Roof panel over the bread end of a breakfast machine, with the opening through which bread and butter are loaded. X runs right and Y rearward from the case's front left corner.

- It covers the upper edges of the left and front covers (X 0, Y 0) and reaches the rear wall at Y 450. The next roof panel starts at X 354.
- It lies on level frame tubes: X 1.2 to 21.2 and from 343, Y 1.2 to 21.2 and 428.8 to 448.8.
- M4 threads in the tubes: (11.2, 60), (11.2, 390), (139, 438.8), (325, 11.2), (325, 438.8).
- The machine runs on 230 V, so the panel must be earthed to the frame. The screw at (325, 438.8) has a toothed washer, 8 mm across, under its head for this.
- A loose lid of about 0.35 kg drops in with two lips, outer faces at X 66.5 and 305.5, from Y 32.5 to 404.5. The left lip starts 14 mm further back. The lid must fit one way only.
- Wiped daily. One a year.

The panel rests on tubes along all four sides and carries little more than a lid, so flat 1.2 mm 5052 sheet is enough. It needs no bend: the covers below hide its edges' undersides, and the frame keeps it flat.

It is 351 by 450 mm, which leaves a 3 mm joint to the next panel. The outer corners are rounded to 3 mm for hands and cloths.

The opening is 240 by 373 mm, 0.5 mm clear of the lid all round. Its front left corner is filled by a 14 mm triangle. The lid's shortened left lip passes the triangle; turned round, a full lip lands on it and the lid stays up. This costs nothing, as the laser cuts it with the outline.

Five 4.5 mm holes take the M4 screws with a little play for the welded frame. White powder coat gives a surface that wipes clean. It also insulates, so the toothed washer at (325, 438.8) has to cut through it to the metal; the contact from panel to frame is measured once the screw is tight.

The model, in build123d:

```python
"""Left roof."""

from build123d import *

SKIN = 1.2
TUBE = 20
M4_CLEAR = 4.5
DEPTH = 450
ROOF = 435
EAVE = ROOF - SKIN
EDGE = SKIN + TUBE / 2
BUTTER_RAIL_X = 139
LEFT_END = 351
BREAD_HATCH = (66, 306, 32, 405)
LID_KEY = 14
UP = (0, 0, 1)
CUT = Mode.SUBTRACT


def seat(x, y, z, way=UP):
    """Where a screw's head bears; way points out of the work."""
    return Location(Plane((x, y, z), z_dir=way))


def seats(points, z, way=UP):
    return [seat(x, y, z, way) for x, y in points]


def outline(points, radius=0):
    face = Face(Wire.make_polygon(points))
    return face.fillet_2d(radius, face.vertices()) if radius else face


def oblong(u0, u1, v0, v1, radius=0):
    return outline([(u0, v0), (u1, v0), (u1, v1), (u0, v1)], radius)


def holes(places, d, depth):
    with Locations(*places):
        Cylinder(d / 2, depth, align=(Align.CENTER, Align.CENTER, Align.MAX), mode=CUT)


LEFT_ROOF_SCREWS = seats([(EDGE, 60), (EDGE, 390), (BUTTER_RAIL_X, DEPTH - EDGE), (325, EDGE), (325, DEPTH - EDGE)], ROOF)


def keyed(x0, x1, y0, y1):
    """A hatch, with its front left corner filled."""
    return outline([(x0 + LID_KEY, y0), (x1, y0), (x1, y1), (x0, y1), (x0, y0 + LID_KEY)])


with BuildPart() as roof:
    with BuildSketch(Plane.XY.offset(EAVE)):
        add(oblong(0, LEFT_END, 0, DEPTH, 3))
        add(keyed(*BREAD_HATCH), mode=CUT)
    extrude(amount=SKIN)
    holes(LEFT_ROOF_SCREWS, M4_CLEAR, SKIN)

result = roof.part
```
